Each drive needs a plate that carries its type, serial number and ratings, so that the customer's fitters can order the right spares years later.

It goes on the outside of a painted iron ring, 160 in diameter and 33 long, with 1 mm chamfers at both ends. Measured from the ring's motor side, the plain surface runs from 1 to 32. Round the ring you have about 60 mm free. No holes, please: the metal behind is full of bolts. The surface warms to about 100 °C at worst and gets splashed and wiped with oily rags. Nothing may stick out far enough to catch a sleeve or a sling. 2,000 a year, each marked with its own number.

Without holes the plate has to be bonded, and a bonded plate fails by peeling at its ends. On a 160 ring, a flat plate 39 long would stand off by 39² / (8 x 80) = 2.4 mm at the ends and would keep pulling at the glue. So it is rolled to the ring's own radius, with 0.03 left for the bond.

The material is 1050-H14, 0.3 thick. It is soft enough to roll and take a mark, it doesn't rust when splashed, and it is too thin to catch a sleeve.

At 27 wide it leaves 4 mm of the plain surface free in all, so no edge need hang over a chamfer. The 39 length gives room for the text and still reads from one viewpoint, as it spans only 28° of the ring. The blank is cut by laser, tumbled to take off the sharp edge, and left blank until its drive has a number.

The part in FreeCAD (millimetres):

```python
"""Adapter rating plate, curved round the ring's axis, which is z; z = 0 is the middle of its width, 17.5 from the ring's motor side."""

import math
import FreeCAD as App
import Part
from FreeCAD import Vector

FOIL = 0.3
BOND = 0.06  # bond line, on the diameter
ADAPTER_D = 160
ADAPTER_PLATE = (39, 27, 17.5, 102)


def curved_plate(d, length, width):
    arc = math.degrees(length / (d / 2))
    base = Vector(0, 0, -width / 2)
    axis = Vector(0, 0, 1)
    outer = Part.makeCylinder(d / 2 + FOIL, width, base, axis, arc)
    inner = Part.makeCylinder(d / 2, width, base, axis, arc)
    plate = outer.cut(inner)
    return plate.rotated(Vector(0, 0, 0), axis, -arc / 2)


result = curved_plate(ADAPTER_D + BOND, *ADAPTER_PLATE[:2])
Part.show(result)
```
